- Face and frame of a 600 mm skeleton clock: twelve numerals at least 90 mm high, minute marks, the wall visible between numerals.
- Datum: axis, z forward from the wall, 12 o'clock up.
- Case: inside radius 296.5 at z 46. Twelve bosses end at z 71, radius 292.5, every 30° from 15°, for 2.5 x 35 mm screws driven from behind.
- Spacer ring: stands at z 46, radius 286.8 to 289.3.
- Steel hanger: front face at z 8.5, four 2.9 mm tapping screws at radius 291, 4.5° and 11° either side of 12.
- Gear tray: lies on z 36, within radius 157; screws from behind at x, y (-45, 115), (123.5, 0), (-36, -88), (-105, -60). Movement and ribs (61.8 x 56.4 mm, on the axis) and motor (60 x 36 mm, at x -10.1, y -59.1) pass through.
- Rear plate: radius 167, z 21 to 23, four screws at radius 140, on the diagonals, and two 4.2 mm holes for locating pegs at x ±80, y 0. Its battery box has two feet, at x ±12, y 70, that bear on the back of the disc at z 33 and carry the 50 N push that fits a cell.
- Load: 160 N downward, between hanger and case.
- 20,000 a year; bronze look.

One ABS moulding, painted bronze, does the work of face and frame. The numerals are the spokes: 4 mm thick, each joined to the ring and to a 3 mm disc of radius 171, with 106 mm in view. The melt enters through two pegs behind the disc and reaches the ring through the numerals. The pegs also locate the rear plate.

The ring steps out to a 2.5 mm flange at z 46. Twelve pillars rise 25 mm from it to the case's bosses. They are bored 3 mm to guide the long screws, and finned 28 mm wide at the root. Behind the 12, four posts reach 35 mm back to the hanger. The tug bends them, so each has a gusset running into the ring's wall, and they are cored from the front to keep the walls even.

Sixty ticks are sunk 1.2 mm along the pull. Two windows pass the movement and the motor, and a skirt back to z 21 hides the plate's edge.

The model, in CadQuery:

```python
"""Dial."""

import cadquery as cq
from math import cos, radians, sin, tan


def polar(r, angles):
    """Places at radius r, each turned to face outward."""
    return [cq.Location((0, 0, 0), (0, 0, 1), angle) * cq.Location((r, 0, 0)) for angle in angles]


WALL, THIN, RIB, DRAFT, LEAST_DRAFT, ROOT_R = 2.5, 2, 1.5, 1, 0.6, 0.7  # for moulding
PILOT_D, CLEAR_D, BOSS_D = 2.35, 3.2, 5.8  # for 2.9 x 9.5 tapping screws
RIM_SCREWS = polar(292.5, range(15, 360, 30))
RIM_BOSS_Z = 71
HANGER_Z = 7
HANGER_T = 1.5
BAR_R = 291
BAR_ANGLE = 11
HANGER_SCREWS = polar(BAR_R, [90 + angle for angle in (-BAR_ANGLE, -4.5, 4.5, BAR_ANGLE)])
RING_R, RING_EDGE_Z, COVE_R, COVE_Z, RING_TOP = 277, 33, 285, 39.5, 46
FLANGE_R, FLANGE_Z = 295.6, RING_TOP - WALL
PILLAR_D, PILLAR_BORE, PILLAR_FIN, PILLAR_WAIST = 5.6, 3, 28, (FLANGE_Z + RIM_BOSS_Z) / 2  # they guide the screws to the case's bosses
POST_D, POST_CORE, POST_Z, POST_STEP = 7.2, 4.2, HANGER_Z + HANGER_T, 18  # hollow, gusseted posts under the hanger
NUMERAL_Z, NUMERAL_T, NUMERAL_R = 25.5, 4, 223
DISC_R, DISC_Z, DISC_T, SKIRT_Z = 171, 36, 3, 21
PEG_X, PEG_D = 80, 4  # two pegs, hidden by the gear tray, take the gates and locate the rear plate
PEGS = [(-PEG_X, 0), (PEG_X, 0)]
TICK_R, TICK_DEPTH, MINUTE_TICK, HOUR_TICK = 155.5, 1.2, (14, 2.8), (16, 5.5)
DIGITS = {
    "0": [(0, -57), [(14, -53), (25, -35), (29, 0), (25, 35), (14, 53)], (0, 57), [(-14, 53), (-25, 35), (-29, 0), (-25, -35), (-14, -53)]],
    "1": [(-7.5, -58), (7.5, -58), (7.5, 57), (-3, 57), [(-6, 47), (-14, 41.5)], (-24, 40), (-24, 31), (-7.5, 31)],
    "2": [(-29, -57), (29, -57), (29, -43), (-10, -43), [(2, -27), (17, -8), (26, 9), (29, 27), (26, 42), (16, 53), (2, 56), (-13, 51), (-22, 38)],
          (-25, 17), (-10, 17), [(-8, 31), (-3, 39.5), (3, 41.5), (11, 37), (14.5, 25), (11, 10), (0, -6), (-15, -25)], (-29, -46)],
    "3": [(-28, -20), [(-25, -39), (-15, -53), (0, -57), (15, -53), (25, -39), (28, -21), (24, -4)], (16, 4),
          [(23, 11), (27, 24), (25, 41), (16, 53), (1, 57), (-14, 52), (-22, 40)], (-25, 25), (-11, 25),
          [(-7, 38), (1, 43), (10, 39), (13.5, 28), (11, 17), (5, 11)], (-4, 8.5), (-4, -3),
          [(4, -4), (11, -10), (14, -22), (10, -37), (0, -42), (-10, -35)], (-13.5, -20)],
    "4": [(3, -57), (18, -57), (18, -31), (31, -31), (31, -17), (18, -17), (18, 57), (1, 57), (-31, -17), (-31, -31), (3, -31)],
    "5": [(-29, -20), [(-26, -37), (-16, -51), (0, -56), (15, -51), (25, -37), (29, -17), (26, 1), (17, 13), (4, 18), (-4, 17.5)],
          (-11, 14), (-9, 44), (28, 44), (28, 57), (-22, 57), (-26, -4), (-13, -4),
          [(-7, 3), (2, 5.5), (11, -1), (14, -18), (9, -35), (0, -40), (-11, -33)], (-15, -20)],
    "6": [(13, 30), (27, 30), [(23, 45), (15, 54), (2, 57), (-14, 51), (-25, 31), (-29, -2), (-26, -32), (-16, -50), (0, -56), (15, -50),
                               (25, -35), (28.5, -15), (25, 4), (16, 16), (4, 19.5), (-5, 18)], (-13, 13), [(-10, 31), (-5, 41), (2, 44), (9, 40)]],
    "7": [(-18, -57), (-3, -57), (27, 46), (27, 57), (-28, 57), (-28, 45), (11, 45)],
    "8": [(-16, 3), [(-25, -7), (-28.5, -23), (-25, -41), (-15, -52), (0, -56), (15, -52), (25, -41), (28.5, -23), (25, -7)],
          (16, 3), [(23, 12), (26, 27), (23, 43), (14, 53), (0, 57), (-14, 53), (-23, 43), (-26, 27), (-23, 12)]],
}
OVALS = {"0": [(0, 14, 42)], "6": [(-16, 13.5, 22.5)], "8": [(-23, 13.5, 19), (27, 12, 17.5)]}  # openings: y, half width, half height
FOUR_OPENING = [(-15, -17), (3, -17), (3, 19), (1.5, 19)]
PAIRS = {10: (-28, 22), 11: (-16, 26), 12: (-24, 27)}  # sideways places of two digits
MODULE = 1.5
LARGE, MIDDLE, SMALL = 50, 36, 22
MESHES = {  # teeth, the gear that it meshes with, direction from that one
    "lower": (MIDDLE, "sun", -59), "drive": (SMALL, "lower", 185)}

TEETH, AT = {"sun": LARGE}, {"sun": cq.Vector(0, 0, 0)}
for gear, (teeth, mate, way) in MESHES.items():
    TEETH[gear] = teeth
    AT[gear] = AT[mate] + cq.Vector(cos(radians(way)), sin(radians(way)), 0) * (MODULE * (teeth + TEETH[mate]) / 2)
TRAY_SCREWS = [(-45, 115), (123.5, 0), (-36, -88), (-105, -60)]
CASE_W = 56.4
RIB_X = (CASE_W + WALL) / 2 + 0.2
MOTOR_L = 44
MOTOR_W = 36
PLATE_SCREWS = polar(140, range(45, 360, 90))


def placed(shape, at):
    """Copies of a shape at the given places."""
    return cq.Workplane("XY").pushPoints(at).eachpoint(lambda loc: shape.moved(loc), True)


def cone(r, z0, z1, at=((0, 0),), draft=DRAFT):
    """Round bosses or holes of radius r at z0, drafted toward z1."""
    high = abs(z1 - z0)
    shape = cq.Solid.makeCone(r, r - high * tan(radians(draft)), high, cq.Vector(0, 0, z0), cq.Vector(0, 0, z1 - z0))
    return placed(shape, at)


def cored(d, z0, z1, at):
    """Moulded holes, d across at z0."""
    return cone(d / 2, z0, z1, at, LEAST_DRAFT)


def recess(size, r, depth, at):
    """Rectangles with rounded corners, sunk from the face of the disc."""
    return (cq.Workplane("XY", origin=(0, 0, DISC_Z)).pushPoints(at).rect(*size).extrude(-depth)
            .edges("|Z").fillet(r))


def outline(path, z, inset=0):
    """The wire along a path at height z, drawn in by inset."""
    marked = [(cq.Vector(*p, z), isinstance(item, tuple)) for item in path for p in (item if isinstance(item, list) else [item])]
    points, moved = [p for p, _ in marked], []
    for a, b, c in zip(points[-1:] + points, points, points[1:] + points):
        u, v = (b - a).normalized(), (c - b).normalized()
        moved.append(b + cq.Vector(0, 0, 1).cross(u + v) * (inset / (1 + u.dot(v))))
    corners = [i for i, (_, corner) in enumerate(marked) if corner] + [len(marked)]
    runs = [(moved + moved)[i:j + 1] for i, j in zip(corners, corners[1:])]
    return cq.Wire.assembleEdges([cq.Edge.makeLine(*run) if len(run) == 2 else cq.Edge.makeSpline(run) for run in runs])


def drafted(path, z0, z1):
    """A path raised from z0 to z1 with draft."""
    return cq.Solid.makeLoft([outline(path, z0), outline(path, z1, abs(z1 - z0) * tan(radians(DRAFT)))], True)


def digit(figure):
    if figure == "9":
        return digit("6").rotate((0, 0, 0), (0, 0, 1), 180)
    top, ease = NUMERAL_Z + NUMERAL_T, NUMERAL_T * tan(radians(DRAFT))
    numeral = cq.Workplane(obj=drafted(DIGITS[figure], NUMERAL_Z, top))
    if figure == "4":
        numeral = numeral.cut(drafted(FOUR_OPENING, top, NUMERAL_Z))
    for y, a, b in OVALS.get(figure, []):
        numeral = numeral.cut(
            cq.Workplane("XY", origin=(0, y, NUMERAL_Z)).ellipse(a - ease, b - ease)
            .workplane(offset=NUMERAL_T).ellipse(a, b).loft(ruled=True))
    return numeral


def pillar():
    return (cq.Workplane("XY", origin=(0, 0, RING_TOP)).rect(THIN, PILLAR_FIN)
            .workplane(offset=RIM_BOSS_Z - RING_TOP).rect(RIB, PILLAR_BORE).loft(ruled=True)
            .union(cone(PILLAR_D / 2, RING_TOP, RIM_BOSS_Z, draft=LEAST_DRAFT)))


def post():
    """A post with a gusset that reaches to the middle of the ring's wall."""
    half, high = DISC_T / 2, FLANGE_Z - POST_Z
    length = 2 * (BAR_R - RING_R)
    rib = (cq.Workplane("XY", origin=(0, 0, POST_Z)).rect(length, RIB)
           .workplane(offset=high).rect(length, RIB + 2 * high * tan(radians(LEAST_DRAFT))).loft(ruled=True))
    return (cq.Workplane("XZ", origin=(-BAR_R, 0, 0))
            .polyline([(RING_R + half, NUMERAL_Z), (BAR_R - THIN, POST_Z), (BAR_R, POST_Z), (BAR_R, FLANGE_Z),
                       (COVE_R + half, FLANGE_Z), (COVE_R + half, COVE_Z - half / 2), (RING_R + half, RING_EDGE_Z - half / 2)])
            .close().extrude(WALL, both=True)
            .intersect(rib)
            .union(cone(POST_D / 2, FLANGE_Z, POST_Z)))


under, lean = DISC_Z - DISC_T, 0.2
numerals = [
    digit(figure).val().moved(
        cq.Location((0, 0, 0), (0, 0, 1), -30 * hour) * cq.Location((0, NUMERAL_R, 0))
        * cq.Location((0, 0, 0), (0, 0, 1), 180 if 4 <= hour <= 8 else 0) * cq.Location((x, 0, 0)))
    for hour in range(1, 13) for figure, x in zip(str(hour), PAIRS.get(hour, [0]))]
between = (cq.Workplane("XY", origin=(0, 0, SKIRT_Z)).circle(RING_R + WALL / 2).circle(DISC_R - WALL / 2)
           .extrude(DISC_Z - SKIRT_Z))
section = (
    cq.Sketch()
    .polygon([(0, under), (DISC_R - DISC_T, under), (DISC_R - WALL, SKIRT_Z), (DISC_R, SKIRT_Z), (DISC_R + lean, NUMERAL_Z),
              (DISC_R, DISC_Z), (0, DISC_Z), (0, under)])
    .polygon([(RING_R, NUMERAL_Z), (RING_R + DISC_T, NUMERAL_Z), (RING_R + DISC_T + lean, RING_EDGE_Z - DISC_T / 2),
              (COVE_R + DISC_T, COVE_Z - DISC_T / 2), (COVE_R + DISC_T + lean, FLANGE_Z), (FLANGE_R, FLANGE_Z), (FLANGE_R, RING_TOP),
              (COVE_R + lean, RING_TOP), (COVE_R, COVE_Z), (RING_R + lean, RING_EDGE_Z), (RING_R, NUMERAL_Z)])
    .vertices(cq.selectors.BoxSelector((1, NUMERAL_Z + 1, -1), (FLANGE_R - 1, RING_TOP + 1, 1)))
    .chamfer(ROOT_R)
)
dial = (
    cq.Workplane(obj=numerals[0].fuse(*numerals[1:]))
    .intersect(between)
    .union(cq.Workplane("XZ").placeSketch(section).revolve(360, (0, 0, 0), (0, 1, 0)))
    .union(placed(pillar().val(), RIM_SCREWS))
    .union(placed(post().val(), HANGER_SCREWS))
)
for z in (FLANGE_Z, RIM_BOSS_Z):
    dial = dial.cut(cored(PILLAR_BORE, z, PILLAR_WAIST, RIM_SCREWS))
dial = (
    dial.cut(cone(POST_CORE / 2, RING_TOP, POST_STEP, HANGER_SCREWS))
    .cut(cored(PILOT_D, POST_Z, POST_STEP, HANGER_SCREWS))
)
for count, size in ((60, MINUTE_TICK), (12, HOUR_TICK)):
    dial = dial.cut(recess(size, 0.6, TICK_DEPTH, polar(TICK_R, range(0, 360, 360 // count))))
# windows for movement and motor
dial = (
    dial.cut(recess((2 * RIB_X + WALL + 0.4, CASE_W + 1), 3, DISC_T, [(0, 0)]))
    .cut(recess((MOTOR_L + 18, MOTOR_W + 2), 3, DISC_T, [AT["drive"]]))
    .union(cone(PEG_D / 2, under, POST_Z, PEGS))
    .union(cone(BOSS_D / 2 + 0.2, under, SKIRT_Z + THIN, PLATE_SCREWS))
    .cut(cored(PILOT_D, SKIRT_Z + THIN, under, PLATE_SCREWS))
    .cut(cq.Workplane("XY", origin=(0, 0, under)).pushPoints(TRAY_SCREWS).circle(CLEAR_D / 2).extrude(DISC_T))
)

result = dial
```
